A hardened dowel, 2 mm m6 and 14 mm +0/-0.2 long, stands upright in a small gearbox and carries two gears. Its foot goes into a glass-filled nylon floor, and this part sits between the two.

With z = 0 at the floor's underside, the floor is 2.0 mm thick and has a 4.5 mm hole. The underside rests on metal. The lowest gear turns on your part's upper face, which must stand at z 2.1. The dowel's tip must end at z 14.4 or just below, since there is a cover close above. The dowel is pushed in from above with a press and must not work loose.

At stall the gears push the dowel sideways with about 120 N at the foot. The gearbox is greased. Yearly volume 100,000, one each.

Pressed straight into nylon, the dowel would bear on 2 x 2 mm at about 30 MPa and slowly work its hole larger. A brass bush 4.5 mm across spreads the same 120 N to about 16 MPa between its chamfers, and brass can be reamed to a true press fit.

It is turned from C360 bar. The outside is knurled to 4.54 mm, to bite into the 4.5 mm hole. At 2.1 mm long it is flush with the floor's underside, so the metal below backs it, and stands 0.1 mm proud on top. The lowest gear therefore runs on brass and not on nylon.

The bore is reamed to 1.990 to 1.998 mm, 1.7 mm deep, and ends on a step. The dowel stops there, at z 0.4, so its tip comes to z 14.4 at most without any measuring at the press. A 1.5 mm hole runs on through the step and lets air and grease escape. A 0.3 mm cone at the mouth guides the dowel in.

A plain 2.0 mm bore would not secure the press fit. An ordinary H7 reamer leaves 2.000 to 2.010 mm, and an m6 dowel measures 2.002 to 2.008 mm, so it could sit up to 0.008 mm loose. The bore's limits of 1.990 to 1.998 mm grip every dowel by 0.004 to 0.018 mm. The model below has the bore at their middle, 1.994 mm.

CAD program (FreeCAD, mm):

```python
"""Foot bush."""

import FreeCAD as App
import Part
from FreeCAD import Vector

EDGE_R = 0.2
LEAD_IN = 0.3
GEAR_1_Z = 24.8
FOOT_BUSH = (4.5, 1.994)  # (seat, reamed bore); the bore's limits are 1.990 to 1.998, a press fit on every m6 dowel
BUSH_PRESS = 0.04
BUSH_VENT = 1.5
FOOT_DEPTH = 1.7  # from the upper face down to the step on which the dowel stops; it sets the height of the dowel's tip
DECK_Z = 22.7
FOOT_BUSH_L = GEAR_1_Z - DECK_Z  # flush with the floor's underside, where it stands on metal


def bush(seat, bore, length, depth):
    """Drawn upside down: z = 0 is the upper face, at z 2.1 over the floor's underside, and z runs down. The dowel enters there, through the lead-in."""
    part = Part.makeCylinder((seat + BUSH_PRESS) / 2, length)
    part = part.makeChamfer(EDGE_R, [e for e in part.Edges if isinstance(e.Curve, Part.Circle)])
    part = part.cut(Part.makeCylinder(BUSH_VENT / 2, length))
    part = part.cut(Part.makeCylinder(bore / 2, depth))
    part = part.cut(Part.makeCone(bore / 2 + LEAD_IN, bore / 2, LEAD_IN))
    return part


result = bush(*FOOT_BUSH, FOOT_BUSH_L, FOOT_DEPTH)
Part.show(result)
```
